At a drone's tail, one part has to carry a 151 mm video antenna leaning back 35 degrees, a control dipole lying level across the aircraft, and two 5.5 mm battery leads 7.4 mm apart. From the midpoint between the feet of two hexagonal standoffs (5.5 mm across flats, at x = ±25, y to the tail), the cover's rim lies 32.5 mm up, deck and cover end at y = 6, and the leads rise at y = -10 through a window in the cover that is 34 mm wide at its rear edge, y = -1. The antenna's socket has a 6.35 mm thread and an 8 mm hexagon, the dipole's hub is 5 mm across and 14 mm long on a 1.6 mm rod that must pass over frame struts with their tops at z = -4.5, and landings reach 11 g sideways; 30,000 a year.

Standoffs, leads and dipole can all be held by stretch, so I mould it in TPU and need no screws; the antenna's socket has its own nut. It also lets the antenna give way in a rough landing.

Two sleeves fill the height between deck and cover. Their 6.3 mm bores grip the standoffs' 6.35 mm corners. Between them a 3 mm seat slopes at 35 degrees, with a 6.6 mm hole for the socket at y = 8, behind the cover's edge. Forward it narrows to 20 mm and rises through the window, where two clips with 4.2 mm mouths snap over the 5.5 mm leads.

A 2 mm apron drops behind the deck to a hook for the dipole. Its mouth is 4.4 mm for a 5 mm hub, which snaps in from above, and a forked cheek at each end stops it sliding. The rod then lies at z = -1.5, about 2 mm over the struts. A slot in the apron passes the dipole's lead.

CAD program (build123d, mm):

```python
"""Antenna holder. Two sleeves that grip the rear standoffs between deck and cover, a leaning seat for the video antenna with clips for the battery leads, and an apron with a hook for the dipole. The midpoint between the standoffs' feet, from which the brief measures, lies here at (0, 100, 16.52)."""

from math import radians, tan
from build123d import *

BODY_H = 14
FOOT_LIFT = 1
PLATE_T = 1.52
COVER_T = 2.5
COVER_RIM = 2.5
STANDOFF_L = 35
Z_DECK = FOOT_LIFT + BODY_H
Z_POST = Z_DECK + PLATE_T
Z_COVER = Z_POST + STANDOFF_L
END_POST = (25, 100)
SUPPLY_X = 3.7
PLAY = 0.2
LEAD_IN = 0.6
MAST_Y, MAST_Z, MAST_LEAN = 108, Z_DECK + 26, 35  # the top of the holder's seat, and the lean from upright
SMA_HOLE = 6.6
SLEEVE_D, SLEEVE_BORE, SEAT_T, SEAT_Y, APRON_T = 9.6, 6.3, 3, (87, 97, 114.5), 2  # the holder between the rear standoffs: its seat's front, its wings' front, its rear
LEAD_CLIP_AT, LEAD_CLIP_W, LEAD_CLIP_MOUTH = 21, 20, 4.2
DIPOLE_MOUTH, HOOK_T, CHEEK_T, COAX_SLOT, COAX_DRAFT = 4.4, 1.8, 1.5, 3.5, 4
DIPOLE_Z = Z_DECK
DIPOLE_D = 1.6
DIPOLE_HUB_D = 5
DIPOLE_HUB_L = 14
DIPOLE_Y = SEAT_Y[2] + DIPOLE_HUB_D / 2
HOOK_PAD = (50, 32, 3.5)
Z_PACK = Z_COVER + COVER_T + HOOK_PAD[2]
POWER_LEAD_D = 5.5
UP = (Align.CENTER, Align.CENTER, Align.MIN)


def rounded(corners):
    """A face through (x, y, corner radius) points."""
    face = Face(Wire.make_polygon([c[:2] for c in corners]))
    for x, y, r in corners:
        if r:
            face = face.fillet_2d(r, [face.vertices().sort_by_distance((x, y, 0))[0]])
    return face if face.normal_at().Z > 0 else -face


def block(x, y, z):
    """A box between pairs of coordinates."""
    return Solid.make_box(x[1] - x[0], y[1] - y[0], z[1] - z[0], Plane((x[0], y[0], z[0])))


def turned(profile):
    """A solid of revolution about z through (diameter, z) points."""
    return Solid.revolve(Face(Wire.make_polygon([(d / 2, 0, z) for d, z in profile])), 360, Axis.Z)


def post_bore(foot, top, d, draft=0):
    """The bore of a sleeve that is pushed down over a standoff."""
    wide = d + 2 * (top - foot - LEAD_IN) * tan(radians(draft))
    return turned([(0, foot), (wide + 2 * LEAD_IN, foot), (wide, foot + LEAD_IN), (d, top), (0, top)])


def drafted(face, z, height, draft, edge=0):
    """A prism from the height z that narrows by the draft on its way up, or down if height is negative. With edge: its far end is rounded so."""
    face = face if face.normal_at().Z * height > 0 else -face
    prism = Solid.extrude_taper(Pos(0, 0, z) * face, (0, 0, height), draft)
    return prism.fillet(edge, prism.faces().sort_by(Axis.Z)[-1 if height > 0 else 0].edges()) if edge else prism


def band(start, end, width):
    """The plan of a straight strip, here the slot for the dipole's lead."""
    start, end = Vector(start), Vector(end)
    side = (end - start).normalized().cross(Vector(0, 0, width / 2))
    return Face(Wire.make_polygon([start + side, end + side, end - side, start - side]))


MAST = Location((0, MAST_Y, MAST_Z), (-MAST_LEAN, 0, 0))


def holder_pins():
    """Square to the seat: the antenna socket's hole, and a clip for each battery lead."""
    with BuildPart() as pins:
        with BuildSketch(Plane(MAST).offset(-SEAT_T)):
            Circle(SMA_HOLE / 2)
            with Locations((SUPPLY_X, -LEAD_CLIP_AT), (-SUPPLY_X, -LEAD_CLIP_AT)):
                Circle(POWER_LEAD_D / 2)
                Rectangle(LEAD_CLIP_MOUTH, 1.5 * POWER_LEAD_D, align=(Align.CENTER, Align.MAX))
        extrude(amount=SEAT_T + 1)
    return pins.solids()


def holder_hollows():
    """From below: the sleeves' bores, and the way of the dipole's lead."""
    under = DIPOLE_Z - DIPOLE_HUB_D / 2 - HOOK_T
    return [*(Pos(side * END_POST[0], END_POST[1]) * post_bore(Z_POST, Z_COVER - COVER_RIM, SLEEVE_BORE) for side in (1, -1)),
            drafted(band((0, SEAT_Y[2] - 2 * APRON_T), (0, DIPOLE_Y - 0.7), COAX_SLOT), under, DIPOLE_Z + COAX_SLOT - under, COAX_DRAFT)]


post_x, post_y = END_POST
front, wing, rear = SEAT_Y
hub_r, half_l = DIPOLE_HUB_D / 2, DIPOLE_HUB_L / 2 + PLAY
half_w, under = half_l + CHEEK_T, DIPOLE_Z - hub_r - HOOK_T
with BuildPart() as holder:
    with BuildSketch():
        half = [(LEAD_CLIP_W / 2, front, 1.5), (LEAD_CLIP_W / 2, wing - 4, 2), (post_x, wing + 1, 0), (post_x, post_y + 3, 0), (half_w, rear - APRON_T, 0), (half_w, rear, 0)]
        add(rounded(half + [(-x, y, r) for x, y, r in half[::-1]]))
    extrude(amount=Z_PACK)
    split(bisect_by=Plane(MAST).offset(-SEAT_T))
    add(block((-half_w, half_w), (rear - APRON_T, rear), (under, MAST_Z)))
    split(bisect_by=Plane(MAST), keep=Keep.BOTTOM)
    with Locations((post_x, post_y, Z_POST), (-post_x, post_y, Z_POST)):
        Cylinder(SLEEVE_D / 2, STANDOFF_L - COVER_RIM, align=UP)
    with BuildSketch(Plane.YZ):
        add(rounded([(rear, under, 0), (DIPOLE_Y + hub_r + HOOK_T, under, 0), (DIPOLE_Y + hub_r + HOOK_T, DIPOLE_Z + hub_r + 1, 0.8), (rear, DIPOLE_Z + hub_r + 1, 0)]))
    extrude(amount=half_w, both=True)
    with BuildSketch(Plane.YZ):  # the hub snaps in from above
        with Locations((DIPOLE_Y, DIPOLE_Z)):
            Circle(hub_r)
            Polygon((-hub_r, 0), (DIPOLE_MOUTH - hub_r, 0), (DIPOLE_MOUTH - hub_r, hub_r - 0.5), (hub_r + 0.5, hub_r + 1), (-hub_r, hub_r + 1), align=None)
    extrude(amount=half_l, both=True, mode=Mode.SUBTRACT)
    with BuildSketch(Plane.YZ):  # a forked cheek stops each end of the hub
        with Locations((DIPOLE_Y, DIPOLE_Z + hub_r)):
            SlotCenterToCenter(DIPOLE_HUB_D, DIPOLE_D + 4 * PLAY, rotation=90)
    extrude(amount=half_w, both=True, mode=Mode.SUBTRACT)
    add([*holder_pins(), *holder_hollows()], mode=Mode.SUBTRACT)

result = holder.part
```
